In a robot joint this rotating part joins the gear to the output flange. Heights count from the front face of the output bearing's inner ring, positive toward the output.

- Bearing: bore 60, 13 mm wide, inner ring Ø73.7; it must be clamped without play.
- Gear cup: a 0.2 mm shim lies on its floor, top at -18.8, Ø40 outside. Eight M5 screws on Ø30 reach 8 mm past the shim. Outside Ø40 the floor flexes and must stay free.
- A tube with a Ø20 pilot centres the cup and enters 4 mm.
- Output flange: seat at 10.5, centring bore Ø44, 5 mm deep; twelve M4 screws on Ø72, in four groups 90° apart, each of three at 20° steps, reach 8.5 mm; a Ø5 dowel on that circle, midway between two groups, stands 4 mm out.
- A seal lip runs on Ø80 between 5 and 9.
- A rubber lead grip, Ø28 × 5, sits at least 15 mm below a connector whose back is at 20.5.

Peak torque 217 N·m. 300 pieces a year.

Torque comes in through eight screws at 15 mm radius, 14.5 kN between them at the peak, and leaves through twelve at 36 mm. Both sets have short threads, so the hub is 7075-T6, turned from bar.

The bearing slides onto a Ø60 journal against a Ø67 shoulder, which touches only the inner ring. Behind the bearing the journal carries an M60 × 1 thread for a lock ring, with a relief groove 0.8 mm deep where the thread runs out.

At the back only a Ø40 boss touches the shim. The rest stands 0.7 mm back, clear of the flexing floor. In front, the Ø80 rim is the seal's running face and holds the M4 threads, which go through its 9.5 mm and so past the seal; thread lock on the screws closes them. Bare 7075 is too soft for the lip, so the rim is hard-anodised, with the fits and threads masked. A Ø43.96 pilot, 4.5 mm high, centres the flange, and the dowel only clocks it.

The lead grip lies in a Ø28 pocket whose floor is at 0.5, so its top ends exactly 15 mm below the connector. A Ø20 bore leads on to the tube.

The part in CadQuery (millimetres):

```python
"""Large output hub. The brief's zero, the front face of the bearing's inner ring, lies at z = 50.5; +z points to the output."""

import math
import cadquery as cq

SLIP = 0.02  # off the radius of a spigot
PRESS = 0.02  # off the width of a pin's hole or a keyway
EDGE = 0.4  # broken edge
LEAD = 0.7  # lead-in
PITCH = {2.5: 0.45, 3: 0.5, 4: 0.7, 5: 0.8, 6: 1, 8: 1.25}
FLANGE_THICKNESS = 12
SPIGOT_R = 22
PLUG_SEAT = -2
FLANGE_SCREW_ANGLES = [quarter + step for quarter in (45, 135, 225, 315) for step in (-20, 0, 20)]
HUB_PILOT, HUB_DOWEL_HEIGHT = 4.5, 4  # they centre and clock the output flange
JOINT_GAP = 1.5  # between housing and output flange
SHIM, CUP_ROOM = 0.2, 0.7  # the hub stands back from the flexspline's floor
TUBE_FLANGE = 2.5
RELIEF_WIDTH = 2
RELIEF_DEPTH = 0.8
GRIP_R = 14
GRIP_THICKNESS = 5
GRIP_ROOM = 15


class Module:
    """The sizes of one drive. The heights along its axis follow from the stack of parts, from the output face back."""

    def __init_subclass__(s):
        s.FLANGE_BACK = s.OUTPUT - FLANGE_THICKNESS
        s.FRONT = s.FLANGE_BACK - JOINT_GAP
        s.ROLLER_FRONT = s.FRONT - s.RETAINER
        s.ROLLER_BACK = s.ROLLER_FRONT - s.ROLLER[2]
        s.CUP_FACE = s.ROLLER_BACK - s.LOCK_RING - 1
        s.HUB_BACK = s.CUP_FACE + SHIM
        s.GRIP_SEAT = s.OUTPUT + PLUG_SEAT - GRIP_ROOM - GRIP_THICKNESS


class LARGE(Module):
    OUTPUT = 73
    FLANGE_SCREW, FLANGE_SCREW_R, HUB_DOWEL = (4, 16), 36, (5, 10)
    RETAINER = 9
    ROLLER = (60, 90, 13)  # crossed roller bearing
    HUB_R, HUB_SHOULDER_R, HUB_HOLLOW_R, LOCK_RING = 40, 33.5, 19, 5
    CUP_BOSS_R, CUP_BOSS_THICKNESS, CUP_BORE_R, CUP_SCREW, CUP_SCREWS, CUP_SCREW_R = 20, 5.3, 10, (5, 16), 8, 15


def circle_of(radius, angles):
    return [(radius * math.cos(math.radians(a)), radius * math.sin(math.radians(a))) for a in angles]


def spaced(radius, count, start=0):
    return circle_of(radius, [start + k * 360 / count for k in range(count)])


def chamfered(corners):
    """Points of an outline whose corners are (r, z) or (r, z, chamfer)."""
    points = []
    for k, (r, z, *size) in enumerate(corners):
        if not size:
            points.append((r, z))
        for other in (corners[k - 1], corners[(k + 1) % len(corners)]) if size else ():
            share = size[0] / math.dist((r, z), other[:2])
            points.append((r + (other[0] - r) * share, z + (other[1] - z) * share))
    return points


def section(corners):
    """Half section of a turned piece."""
    return cq.Workplane("XZ").polyline(chamfered(corners)).close()


def tap_depths(d, engaged):
    """Depth of the thread and of the core hole for a screw that goes in so far."""
    thread = math.ceil(2 * (engaged + 1.5 * PITCH[d])) / 2
    return thread, math.ceil(2 * (thread + 1.5 * PITCH[d])) / 2


def pins(spots, z, d, length):
    """Cylinders that start at height z and go up, or down if the length is negative."""
    return cq.Workplane("XY", origin=(0, 0, z)).pushPoints(spots).circle(d / 2).extrude(length)


def dowel_depth(s):
    return s.HUB_DOWEL[1] - HUB_DOWEL_HEIGHT + 1


def cup_engaged(s):
    return s.CUP_SCREW[1] - TUBE_FLANGE - s.CUP_BOSS_THICKNESS - SHIM


s = LARGE

journal, relief, top, mouth = s.ROLLER[0] / 2, s.ROLLER_BACK - 0.2, s.FLANGE_BACK + HUB_PILOT, s.GRIP_SEAT + GRIP_THICKNESS + LEAD
hub = section([
    (s.CUP_BORE_R, s.HUB_BACK, EDGE), (s.CUP_BOSS_R, s.HUB_BACK), (s.CUP_BOSS_R, s.HUB_BACK + CUP_ROOM), (journal, s.HUB_BACK + CUP_ROOM, LEAD),
    (journal, relief), (journal - RELIEF_DEPTH, relief), (journal - RELIEF_DEPTH, relief + RELIEF_WIDTH),
    (journal, relief + RELIEF_WIDTH), (journal, s.ROLLER_FRONT), (s.HUB_SHOULDER_R, s.ROLLER_FRONT), (s.HUB_SHOULDER_R, s.ROLLER_FRONT + 1), (s.HUB_R, s.ROLLER_FRONT + 1, EDGE),
    (s.HUB_R, s.FLANGE_BACK, LEAD), (SPIGOT_R - SLIP, s.FLANGE_BACK), (SPIGOT_R - SLIP, top, LEAD), (s.HUB_HOLLOW_R, top, EDGE),
    (s.HUB_HOLLOW_R, mouth), (GRIP_R, mouth, LEAD), (GRIP_R, s.GRIP_SEAT), (s.CUP_BORE_R, s.GRIP_SEAT, EDGE),
]).revolve(360, (0, 0, 0), (0, 1, 0))

flange_spots = circle_of(s.FLANGE_SCREW_R, FLANGE_SCREW_ANGLES)
cup_spots = spaced(s.CUP_SCREW_R, s.CUP_SCREWS)
d = s.CUP_SCREW[0]
thread, core = tap_depths(d, cup_engaged(s))
hub = (
    hub.cut(pins(flange_spots, s.FLANGE_BACK, s.FLANGE_SCREW[0], s.ROLLER_FRONT - s.FLANGE_BACK))
    .cut(pins(cup_spots, s.HUB_BACK, d, thread))
    .cut(pins(cup_spots, s.HUB_BACK, d - PITCH[d], core))
    .cut(pins([(-s.FLANGE_SCREW_R, 0)], s.FLANGE_BACK, s.HUB_DOWEL[0] - PRESS, -dowel_depth(s)))
)

result = hub
```
